A pool robot steers by holding one track still while it backs. This piece does the holding: it drops on a ratchet and lets it pass the other way.

Zero is the pivot, a plastic boss 7.0 mm across with 2.5 mm of length for the piece. "Ahead" is toward the ratchet's teeth, "down" is toward its shaft. The shaft's centre is 18 mm ahead and 17 mm down. The ratchet is acetal, with 12 teeth, a root radius of 12.3 mm and a tip radius of 15 mm; it is 8 mm wide and covers the boss's length. A fixed peg, 4 mm across, stands 5.4 mm behind and 10.6 mm down, to end the lift at about 15 degrees.

Gravity acts roughly downward. The greatest push from a tooth is 100 N, back toward the pivot. Chlorinated water, some grit, no lubrication. One per robot, 20,000 a year.

A spring would be one more piece to corrode, so weight closes it. I put most of the metal ahead of the pivot, as a deep head, and keep the tail short: just long enough to meet the peg.

The tip reaches 18 mm ahead and, rounded by 0.4 mm, stops about 0.3 mm above the ratchet's root. The tooth pushes it about 3 mm below the pivot's centre, so the load draws the tip further in. Over a tooth it lifts by some 8 degrees, well inside the 15.

Above the tip's rounding, contact is about 2 mm high and 2 mm wide, so 100 N presses on the acetal with 25 MPa, under half of what makes it yield. On the boss it is 100 / (7 × 2) = 7 MPa.

The outline is flat, so one stroke of a compound die blanks it with its hole from 2 mm sheet of 316 steel, which chlorine hardly attacks. Tumbling takes off the burr. The 7.3 mm hole leaves 0.3 mm of play, so that grit doesn't hold it up.

The part in CadQuery (millimetres):

```python
"""Pawl. Its weight lays it on the steering pinion's ratchet."""

import cadquery as cq

RATCHET_ROOT = 12.3
PAWL_L = 18
PAWL_OFF = 17
PAWL_T = 2
PAWL_EYE = 13.6
PAWL_HOLE = 7.3
PAWL_TAIL = 10


def pawl_outline():
    """Corners (x, y, radius) about its pivot: the tip on +x, over the ratchet, a heavy head, and a short tail."""
    eye, tip = PAWL_EYE / 2, RATCHET_ROOT + 0.15 - PAWL_OFF
    return [(PAWL_L, tip, 0.4), (PAWL_L, eye, 4), (-4.2, eye, eye), (-PAWL_TAIL - 1.5, -eye, 1.5), (3.5, -eye, 4), (PAWL_L - 8, -2.2, 4)]


corners = pawl_outline()
pawl = cq.Workplane("XY").polyline([c[:2] for c in corners]).close().extrude(PAWL_T)
for x, y, r in corners:
    pawl = pawl.edges(cq.selectors.NearestToPointSelector((x, y, PAWL_T / 2))).fillet(r)

result = pawl.cut(cq.Workplane("XY").circle(PAWL_HOLE / 2).extrude(PAWL_T))
```
